A rubber track is tightened by moving its idler axle along slots in two side plates. This piece sits on the outside of each plate, under the head of the axle's M16 screw, and passes the tightening force to it.

From the idler axis in its normal place, positive toward the pod's pivot:
- The slot is 17.5 wide and runs from -23.8 to 40.8. The axis moves from -15 to +32.
- Two M10 screws push toward the idler, 32 above and 32 below the axis, centred 11 off the plate.
- The lug that holds them has its face at +50, and the piece must not stop the axis from reaching +32.
- The plate ends at -92.

The axle screw clamps with 75 kN. Expect mud and stones. Yearly need: 320.

The piece is a pusher and a large washer in one. With the axis drawn back to +32, the lug's face is 18 mm away, and the slider extends 16 on that side. The full 18 would leave no gap, only the axle screw's 0.75 mm of play in its hole: a lug welded 1 mm too near, or mud between, would hold the axis short of +32. The 2 mm gap has room for that error and a film of mud, but not for a fillet weld. So the lug's designer is asked to set the weld on this face into a bevel and grind it flush.

The pod's designer is asked for M10 screws 80 long instead of 70. With the axis at -15 they span 49 mm from slider to lug, the lug's 15.88 and a lock nut's 8.4, which makes 73; even with an 18 it would be 71. The model below doesn't include the screws.

The M10 screws press 11 mm above the plate. A plate 15.88 thick gives them an edge to bear on and stays stiff across the slot. Its 96 mm width takes both screws with 16 mm to spare beyond each centre.

On the far side it extends 52 mm. In the normal place that puts 28 mm of it on solid plate past the slot's end, but the clamp hardly reaches so far. From the screw's head, which bears on a circle of 22.5 mm, the force widens at about 30° to 41 mm at the side plate. So the 75 kN rests on the slot's two sides, over some 600 mm², with about 120 MPa. That is a third of the yield of S355, which the side plates are made of too.

It is a flat profile with one 17.5 hole, laser-cut from S355, with corners rounded at 3.

The part in CadQuery (millimetres):

```python
"""Tension slider."""

import cadquery as cq

PLATE_16 = 15.88
CLEAR = {3: 3.4, 4: 4.5, 5: 5.5, 6: 6.6, 8: 9, 10: 11, 12: 13.5, 16: 17.5, 20: 22}  # clearance holes, ISO 273
SLIDER = (52, 16, 96)  # the 16 ends 2 short of the lug when the axle is drawn right back


def make_tension_slider():
    return (
        cq.Workplane("XY")
        .center((SLIDER[1] - SLIDER[0]) / 2, 0)
        .rect(SLIDER[0] + SLIDER[1], SLIDER[2])
        .extrude(PLATE_16)
        .edges("|Z")
        .fillet(3)
        .cut(cq.Workplane("XY").circle(CLEAR[16] / 2).extrude(PLATE_16))
    )


result = make_tension_slider()
```
